Each wheel of a small robot turns on two of these plain bearings, so 80 are needed a year. A bearing sits on a fixed plastic spigot, 44 mm in diameter and 3.5 mm long, against a flange. Round it turns a nylon rim with a 47 mm race, whose shoulder is 3.28 mm in from the rim's end, which runs level with the flange's face; the first 1.1 mm of that end is opened out to 49.6 mm, and the race's mouth behind it has a 0.3 mm chamfer. A wheel carries 2.3 N as a rule and 28 N when somebody leans on the robot, at up to 200 rpm. An optical encoder is close by, so there can be no grease, and carpet fibre must be kept off the running face.

Running dry at low load points to PTFE, in a filled grade for wear. The worse-loaded ring takes about 16 N on the 1.5 mm of running length between the chamfers, or 0.23 MPa. That is little for filled PTFE, so a thin ring is enough.

The bore is 43.9 mm, 0.1 mm under the spigot, for a press fit that needs no glue. That swells the 46.8 mm outside by about 0.09 mm and leaves 0.11 mm of play in the race. The ring is 3.2 mm long, and its end takes the rim's thrust with 0.08 mm of float.

A collar of 49.2 mm, 0.9 mm thick, fills the rim's opened end. Fibre has to pass two gaps of about 0.2 mm at a right angle to reach the race.

Running faces, collar and bore are turned in one chucking from tube, so they share one centre. Chamfers help the ring onto the spigot and into the race.

The model, in build123d:

```python
"""Bearing ring. A dry plain bearing, pressed onto a spigot; the rim runs on its outside and its end. Its collar covers the race and runs in the rim's opened end,
so that fibre and grit meet two gaps of about 0.2, at a right angle. The collar's face, on z = 0, lies against the flange. Both rings of a wheel are alike."""

from build123d import *

JOURNAL_D = 44
BUSH_D = 46.8
BUSH_L = 3.2
BUSH_PRESS = 0.1
SHIELD_D = 49.2
SHIELD_T = 0.9
LEAD_IN = 0.3
ON = (Align.CENTER, Align.CENTER, Align.MIN)

with BuildPart() as ring:
    Cylinder(SHIELD_D / 2, SHIELD_T, align=ON)
    Cylinder(BUSH_D / 2, BUSH_L, align=ON)
    Hole((JOURNAL_D - BUSH_PRESS) / 2)
    faces = ring.faces().sort_by(Axis.Z)
    chamfer(faces[-1].outer_wire().edges() + faces[0].inner_wires()[0].edges(), LEAD_IN)

result = ring.part
```
